A centrifuge's lid hook turns on a post that is fixed to a bracket at one end only. Design the support for its free end, tied down to the base plate.

Take the post's axis and the bracket's face as datum. The axis runs level, 96.1 mm above the base plate. The post's end is 4.94 mm thick, and there your part may fill the space from 18.2 to 20.8 mm off the face. It takes 112 N upwards. One M4 screw comes up through a slot in the base, 31.4 mm off the face and 3 mm forward of the axis.

A solenoid fills the space from 10 mm forward of the axis, between 28 and 78 mm above the base. A burst guard stands 8.5 mm behind the axis. Bracket and support are adjusted together on the base, so allow for some misalignment. Dry interior, 4,000 a year.

The load is a straight upward pull, so a flat strap with a foot is enough. It is laser cut from 2.28 mm galvanised DX51D and folded once.

Beside the solenoid the strap is 12.4 mm wide, centred on the post. Below the solenoid it widens forward to 18.4 mm, which strengthens the foot. The foot turns away from the hook and carries a pressed-in M4 nut for the screw from below.

The foot's bending decides the thickness. The strap pulls 8 mm from the nut's edge: 112 × 8 / (18.4 × 2.28² / 6) = 56 MPa, well below yield for this steel. In the strap itself the pull is spread over 7.1 × 2.28 mm beside the hole, only 7 MPa.

The hole is 5.3 mm for the 4.94 mm post. That play lets the stay go on when bracket and base don't line up exactly, and the post reaches the hole's edge after 0.18 mm.

CAD program (build123d, mm):

```python
"""Latch stay."""

from collections import namedtuple
from build123d import *

FOOT_H = 10
BASE_T = 1.9
SHEET_T = 2.28
FLOOR_Z = FOOT_H + BASE_T
CLINCH_HOLE = 5.4
Fold = namedtuple("Fold", "at turn angle radius", defaults=[1])  # where a bend starts, the way its flange runs (0 is +y), how far it rises, and its inner radius in thicknesses
PIVOT_Y, PIVOT_Z, BRACKET_X, SOLENOID_AXIS = -113, 108, 10, 16.8
HOOK_X = BRACKET_X - SOLENOID_AXIS
HOOK_T = 2.66
STAY_X, STAY_BORE = HOOK_X - HOOK_T / 2 - 0.2 - SHEET_T, 5.3
BRACKET_REAR = -106.8
STAY_SCREW = (-21.4, -116)
SOLE_L = 15.5
BRACKET_FOOT = Fold((0, FLOOR_Z + 2 * SHEET_T), 180, -90)


def bend_height(fold, t):
    return (1 + fold.radius) * t if fold.angle > 0 else -fold.radius * t


def flange_place(fold, t):
    """The frame of a flange once bent: x along the bend, y away from it."""
    axis = bend_height(fold, t)
    return Pos(*fold.at) * Rot(0, 0, fold.turn) * Pos(0, 0, axis) * Rot(fold.angle, 0, 0) * Pos(0, 0, -axis)


def flange_root(face):
    """From where to where a flange stands on its bend."""
    xs = [v.X for v in face.vertices() if abs(v.Y) < 1e-6]
    return min(xs), max(xs)


def latch_stay_blank():
    """Ties the free end of the hook's post to the base.

    x runs rearward and y up, with the post's axis at (-113, 108) and the base's top at y = 11.9.
    z runs toward the bracket, whose face is at z = 20.61.
    """
    rear, foot, half = BRACKET_REAR, BRACKET_FOOT.at[1], BRACKET_REAR - PIVOT_Y
    width = 2 * (rear - STAY_SCREW[1])
    with BuildSketch() as strap:
        Polygon((rear - width, foot), (rear, foot), (rear, PIVOT_Z + 8), (PIVOT_Y - half, PIVOT_Z + 8), (PIVOT_Y - half, foot + 18), (rear - width, foot + 10), align=None)
        fillet(strap.vertices().group_by(Axis.Y)[-1], 4)
        with Locations((PIVOT_Y, PIVOT_Z)):
            Circle(STAY_BORE / 2, mode=Mode.SUBTRACT)
    with BuildSketch() as sole:
        with Locations((-rear, 0)):
            Rectangle(width, SOLE_L, align=Align.MIN)
        fillet(sole.vertices().group_by(Axis.Y)[-1], 2)
        with Locations((-STAY_SCREW[1], STAY_X - SHEET_T - STAY_SCREW[0])):
            Circle(CLINCH_HOLE / 2, mode=Mode.SUBTRACT)
    return strap.sketch, [(BRACKET_FOOT, sole.sketch)]


blank = latch_stay_blank()
t = SHEET_T

flat, flanges = blank
with BuildPart() as sheet:
    extrude(flat, t, dir=(0, 0, 1))
    for fold, face in flanges:
        (start, end), frame, place = flange_root(face), Pos(*fold.at) * Rot(0, 0, fold.turn), flange_place(fold, t)
        with BuildSketch(Plane(frame * Pos(start, 0) * Rot(90, 0, 0))):
            Rectangle(end - start, t, align=Align.MIN)
        revolve(axis=Axis((0, 0, bend_height(fold, t)), (fold.angle, 0, 0)).located(frame), revolution_arc=abs(fold.angle))
        extrude(place * face, t, dir=Plane(place).z_dir)

result = sheet.part
```
